A servo's shaft has to drive the sun gear of a reducer without play, and the motor must come off again. Heights are from this coupling's lower end.

- Motor: mounting face at 72 mm; shaft 22 mm, up to 58 mm long, with a 6 mm key.
- Sun: a 14.03 mm shank with a 5 mm key, pressed in from below, 12 mm long.
- Ball bearing 45 × 75 × 16 mm, from 11 to 27 mm. It must hold the part both ways.
- Lip seal for a 50 mm track, from 30 to 38 mm.
- A cover with a 28 mm bore surrounds the lowest 5 mm.
- A hex key can reach in from either side at 51.5 mm height, 18 mm off the axis.

Torque is 7.2 N m, 21.5 N m peak, at up to 3,000 rpm. Gear grease must not reach the motor. 300 a year.

Everything sits on one axis, so the hub is one turned piece of 42CrMo4, bought quenched and tempered. The bearing seat, the seal track and both bores are ground.

The bearing rests against a shoulder at 27 mm, with a circlip groove on its other side. Below it a 26 mm nose clears the cover by 1 mm. The seal runs on the 50 mm diameter above the shoulder. At 3,000 rpm it rubs at π × 0.050 × 50 = 7.9 m/s, which calls for a track of 55 HRC. The tempered steel has only about 30, so the lip would wear a groove and let grease through to the motor. So the track is induction hardened to 55 HRC from 30 to 38 mm, ahead of grinding and still 0.5 mm deep after it.

Two 1.5 mm slits split the top into halves, which two M6 screws draw together. They point opposite ways, which keeps the hub balanced. A groove down to 33 mm at the foot of the slits lets the halves bend. It starts at 39 mm, so it leaves the seal's track whole. At 10 kN a screw and a friction of 0.12, the grip is 20,000 × 0.12 × 0.022 = 53 N m, and the motor's key backs it.

The sun's keyway opens through the floor, so a 22 mm seat above it takes a sealing plug, just below the longest shaft.

CAD program (CadQuery, mm):

```python
"""Clamp hub. Both keyways lie along x, the slits along y."""

import math
import cadquery as cq

CLEARANCE = {5: 5.5, 6: 6.6, 8: 9.0}
COUNTERBORE = {5: 10.0, 6: 11.0, 8: 14.0}
EDGE = 0.5  # edge break and lead-in
BEARING_PRESS = 0.015
IN_BEARING = (45, 75, 16)
IN_SHAFT_CLIP = (42.5, 1.85, 1.75)
IN_JOURNAL = IN_BEARING[0] + BEARING_PRESS
SHANK_D = 14
SHANK_L = 12
SUN_KEY_W = 5
SUN_KEY_RISE = 2.3
HUB_D, HUB_H, HUB_BORE, HUB_KEY_W, HUB_KEY_RISE, SLIT = 50, 61, 22, 6, 2.8, 1.5
HUB_NOSE_D, HUB_NOSE_H, HUB_SHOULDER, HUB_FLOOR = 26, 7, 27, SHANK_L
WAIST_D, WAIST_Z, WAIST_H, SLIT_Z, RELIEF_D, RELIEF_H = 33, 39, 5, 40, 29, 5
PLUG_SEAT_H = 2
RELIEF_Z = HUB_FLOOR + PLUG_SEAT_H
CLAMP_Y, CLAMP_Z, CLAMP_SEAT = 18, 51.5, 7


def broken(corners):
    """An outline of (r, z) corners; a third number chamfers that corner."""
    points = []
    for k, (r, z, *size) in enumerate(corners):
        if not size:
            points.append((r, z))
            continue
        for r2, z2, *_ in (corners[k - 1], corners[(k + 1) % len(corners)]):
            share = size[0] / math.hypot(r2 - r, z2 - z)
            points.append((r + (r2 - r) * share, z + (z2 - z) * share))
    return points


def groove(d, root, z, width):
    """The corners of a groove in a diameter d, met from z toward z + width."""
    return [(d / 2, z), (root / 2, z), (root / 2, z + width), (d / 2, z + width)]


# The seal's track, z = 30 to 38 on HUB_D, is induction hardened to 55 HRC, then ground; 0.5 of hard depth remains
HUB_GROOVE_Z = HUB_SHOULDER - IN_BEARING[2] - IN_SHAFT_CLIP[1]
HUB_SECTION = [(SHANK_D / 2, 0, EDGE), (HUB_NOSE_D / 2, 0, EDGE), (HUB_NOSE_D / 2, HUB_NOSE_H), (IN_JOURNAL / 2, HUB_NOSE_H, EDGE),
               *groove(IN_JOURNAL, IN_SHAFT_CLIP[0], HUB_GROOVE_Z, IN_SHAFT_CLIP[1]), (IN_JOURNAL / 2, HUB_SHOULDER), (HUB_D / 2, HUB_SHOULDER, EDGE),
               *groove(HUB_D, WAIST_D, WAIST_Z, WAIST_H), (HUB_D / 2, HUB_H, EDGE), (HUB_BORE / 2, HUB_H, EDGE),
               *groove(HUB_BORE, RELIEF_D, RELIEF_Z + RELIEF_H, -RELIEF_H)[:3], (HUB_BORE / 2, RELIEF_Z, EDGE), (HUB_BORE / 2, HUB_FLOOR), (SHANK_D / 2, HUB_FLOOR)]

hub = (
    cq.Workplane("XZ")
    .polyline(broken(HUB_SECTION))
    .close()
    .revolve(360, (0, 0, 0), (0, 1, 0))
)
hub = hub.cut(
    cq.Workplane("XY", origin=(0, 0, RELIEF_Z + RELIEF_H))
    .box(HUB_BORE / 2 + HUB_KEY_RISE, HUB_KEY_W, HUB_H, centered=(False, True, False))
)
hub = hub.cut(
    cq.Workplane("XY", origin=(0, 0, SLIT_Z))
    .box(SLIT, HUB_D, HUB_H, centered=(True, True, False))
)
for side in (-1, 1):
    hub = hub.cut(
        cq.Workplane("YZ", origin=(side * CLAMP_SEAT, -side * HUB_D / 2, CLAMP_Z))
        .slot2D(HUB_D - 2 * CLAMP_Y + COUNTERBORE[6], COUNTERBORE[6])
        .extrude(side * HUB_D / 2)
    )
for side in (-1, 1):
    seat = (side * CLAMP_SEAT, -side * CLAMP_Y, CLAMP_Z)
    hub = hub.cut(cq.Workplane("YZ", origin=seat).circle(CLEARANCE[6] / 2).extrude(-side * CLAMP_SEAT))
    hub = hub.cut(cq.Workplane("YZ", origin=seat).circle(6 / 2).extrude(-side * HUB_D))  # M6
hub = hub.cut(
    cq.Workplane("XY")
    .box(SHANK_D / 2 + SUN_KEY_RISE, SUN_KEY_W, HUB_FLOOR, centered=(False, True, False))
)

result = hub
```
